This body joins an antenna's mounting tube, booms and loops, insulates them, and houses two cable chokes (to 90 °C). Origin: rear-face centre; x forward, z up; mm.

- Rear: Ø60 flange, M5 at y, z ±17; weld bead over a Ø26.5 bevel, within Ø32 and less than 2 proud. Central coax jack: Ø6.35 thread, 7.9 flats, 3 thick panel from x 7.
- Front: 20 square booms, axes y ±24.6 at x 140, converging 0.9° each. A wedge seats at x 140: M4 at z ±27. M4 side screws at x 152 lock the booms.
- Top and bottom, x 27: loop blocks, 30 long, seat at z ±53 and mustn't turn. Ø16 bosses pass inward to posts at z ±42. M4 at y ±20 have Ø8 × 5 sleeves; springs and Ø18 shims take 1.2 of that length.
- Side covers: M4 at x 7, 163, z ±48.
- Clips: M5 at x 58, y 20.5 below, −20.5 above.
- Rear moment 25 N·m.
- 200 yearly.

Acetal insulates, takes threads and bears the chokes' heat. At 200 a year the box is milled from a block, 170 × 84 × 110 mm. One window right through its sides, with 8 mm corner radii, makes the room and lets hands reach the wiring.

The walls follow their fixings. The front is 30 mm thick, to grip the booms. Its straight sockets are 20.9 mm wide, which covers the 0.9° slant and 0.4 mm of play, and their corners are relieved for square tube. The rear is 10 mm thick for M5 threads; the flange's upper screws pull about 250 N each. A recess clears the weld bead, and a slot holds the jack's flats.

Top and bottom are 13 mm thick. A 30.2 mm groove stops each loop block from turning, and its floor lies 0.3 mm clear, so the block seats on metal. Round each sleeve an 18.5 mm bore leaves a 3.8 mm land for shim and spring.

CAD program (FreeCAD, mm):

```python
"""Box."""

from math import radians, tan
import FreeCAD as App
import Part
from FreeCAD import Vector

PITCH = {3: 0.5, 4: 0.7, 5: 0.8, 6: 1}
CLEAR = {3: 3.4, 4: 4.5, 5: 5.5, 6: 6.6}
SUNK_HEAD = {3: 6.72, 4: 8.96}  # ISO 10642
SMA_AF = 7.9
PLAY, TUBE_PLAY = 0.2, 0.4  # of slip fits; of fits round raw square tube
BOX_L, BOX_W, BOX_H = 170, 84, 110
BOX_REAR = 10
BOX_FRONT = 30
BOX_WALL = 13
BOX_R = 8
COVER_SCREWS = [(x, z * (BOX_H / 2 - 7)) for x in (7, BOX_L - 7) for z in (-1, 1)]
CROSS_SCREW_X, WEDGE_SCREW_Z = 152, 27
COVER_THREAD = 12
ROOM_END = BOX_L - BOX_FRONT
ROOM_Z = BOX_H / 2 - BOX_WALL
CHOKE_X = 58
CLIP_SCREW_Y = 20.5
JACK_WALL, JACK_HOLE = 3, 6.5  # the SMA jack is fast in the rear wall, where a slot holds its flats
MOUNT_BORE = 14
FLANGE_HOLES = 34
BEAD_D = 32
BEAD_H = 2
RELIEF_R, RELIEF_IN = 3, 2  # corners of the square sockets
BOOM, BOOM_ANGLE = 20, 0.9
BOOM_END = 942.5
FEED_GAP = 4
LOOP_X = 27
APEX_T = 30
APEX_SINK = 2
GROOVE_GAP = 0.3
POST_HOLE = 16.25
POST_SCREW_Y = 20
SLEEVE_D = 8
SLEEVE_L = 5
POST_BORE = 18.5
SPRING_FITTED = 0.7
SHIM_T = 0.5
POST_LAND = SLEEVE_L - SPRING_FITTED - SHIM_T
APEX_Z = BOX_H / 2 - APEX_SINK
GROOVE_Z = APEX_Z - GROOVE_GAP
SIDES = (-1, 1)


def boom_y(x):
    """From the antenna's axis to the middle of a boom."""
    return (FEED_GAP + BOOM) / 2 + (BOOM_END - x) * tan(radians(BOOM_ANGLE))


FLANGE_SCREWS = [(y * FLANGE_HOLES / 2, z * FLANGE_HOLES / 2) for y in SIDES for z in SIDES]
BOX_SOCKET_Y = boom_y(BOX_L - BOX_FRONT / 2)
BOX_SOCKET_W = BOOM + TUBE_PLAY + boom_y(ROOM_END) - boom_y(BOX_L)


def hole(d, depth, start, into):
    """A drilled hole, from its start into the part."""
    return Part.makeCylinder(d / 2, depth, start, into)


def stepped_hole(d, bore_d, bore_depth, depth, start, into):
    """A hole with a wider bore at its start."""
    return hole(d, depth, start, into).fuse(hole(bore_d, bore_depth, start, into))


def tapped(d, depth, start, into):
    """Blind threads, and the tap drill's run-out beyond them."""
    pitch = PITCH[d]
    return stepped_hole(round(d - pitch, 1), d, depth, depth + 3 * pitch, start, into)


def socket(width):
    """Takes square tube: a cutter's round corners are moved out of its way."""
    height = BOOM + TUBE_PLAY
    block = Part.makeBox(BOX_FRONT, width, height, Vector(ROOM_END, -width / 2, -height / 2))
    reliefs = [
        Part.makeCylinder(
            RELIEF_R,
            BOX_FRONT,
            Vector(ROOM_END, y * (width / 2 - RELIEF_IN), z * (height / 2 - RELIEF_IN)),
            Vector(1, 0, 0),
        )
        for y in SIDES
        for z in SIDES
    ]
    return block.multiFuse(reliefs)


room = Part.makeBox(ROOM_END - BOX_REAR, BOX_W, 2 * ROOM_Z, Vector(BOX_REAR, -BOX_W / 2, -ROOM_Z))
room = room.makeFillet(
    BOX_R, [e for e in room.Edges if abs(e.Vertexes[0].Y - e.Vertexes[1].Y) > BOX_W / 2]
)
box = Part.makeBox(BOX_L, BOX_W, BOX_H, Vector(0, -BOX_W / 2, -BOX_H / 2)).cut(room)

for side in SIDES:
    cuts = [socket(BOX_SOCKET_W).translated(Vector(0, side * BOX_SOCKET_Y, 0))]

    # a groove keeps the loop block from turning
    groove_w = APEX_T + PLAY
    groove_bottom = min(side * GROOVE_Z, side * BOX_H / 2)
    cuts.append(
        Part.makeBox(
            groove_w,
            BOX_W,
            BOX_H / 2 - GROOVE_Z,
            Vector(LOOP_X - groove_w / 2, -BOX_W / 2, groove_bottom),
        )
    )
    into = Vector(0, 0, -side)
    cuts.append(hole(POST_HOLE, BOX_WALL, Vector(LOOP_X, 0, side * GROOVE_Z), into))
    for y in (-POST_SCREW_Y, POST_SCREW_Y):
        cuts.append(
            stepped_hole(
                SLEEVE_D + PLAY,
                POST_BORE,
                GROOVE_Z - ROOM_Z - POST_LAND,
                BOX_WALL,
                Vector(LOOP_X, y, side * GROOVE_Z),
                into,
            )
        )

    inward = Vector(0, -side, 0)
    for x, z in COVER_SCREWS:
        cuts.append(tapped(4, COVER_THREAD, Vector(x, side * BOX_W / 2, z), inward))
    cuts.append(
        hole(4, BOX_W / 2 - BOX_SOCKET_Y, Vector(CROSS_SCREW_X, side * BOX_W / 2, 0), inward)
    )

    # the antenna's second half is the first, turned about its axis
    cuts.append(
        hole(5, BOX_WALL, Vector(CHOKE_X, -side * CLIP_SCREW_Y, side * BOX_H / 2), into)
    )

    box = box.cut(cuts)

cuts = []
for side in SIDES:
    start = Vector(BOX_L, 0, side * WEDGE_SCREW_Z)
    head_r = SUNK_HEAD[4] / 2
    cuts.append(hole(CLEAR[4], BOX_FRONT, start, Vector(-1, 0, 0)))
    cuts.append(Part.makeCone(head_r, 0, head_r, start, Vector(-1, 0, 0)))

forward = Vector(1, 0, 0)
cuts.append(stepped_hole(JACK_HOLE, BEAD_D, BEAD_H, BOX_REAR, Vector(0, 0, 0), forward))
for y, z in FLANGE_SCREWS:
    cuts.append(hole(5, BOX_REAR, Vector(0, y, z), forward))
box = box.cut(cuts)

slot_x = BOX_REAR - JACK_WALL
slot_r = (SMA_AF + PLAY) / 2
slot_z = MOUNT_BORE / 2 - slot_r
a = Vector(slot_x, -slot_r, -slot_z)
b = Vector(slot_x, -slot_r, slot_z)
c = Vector(slot_x, slot_r, slot_z)
d = Vector(slot_x, slot_r, -slot_z)
slot = Part.Wire(
    [
        Part.LineSegment(a, b).toShape(),
        Part.Arc(b, Vector(slot_x, 0, MOUNT_BORE / 2), c).toShape(),
        Part.LineSegment(c, d).toShape(),
        Part.Arc(d, Vector(slot_x, 0, -MOUNT_BORE / 2), a).toShape(),
    ]
)
box = box.cut(Part.Face(slot).extrude(Vector(-BOX_REAR, 0, 0)))

result = box.removeSplitter()
Part.show(result)
```
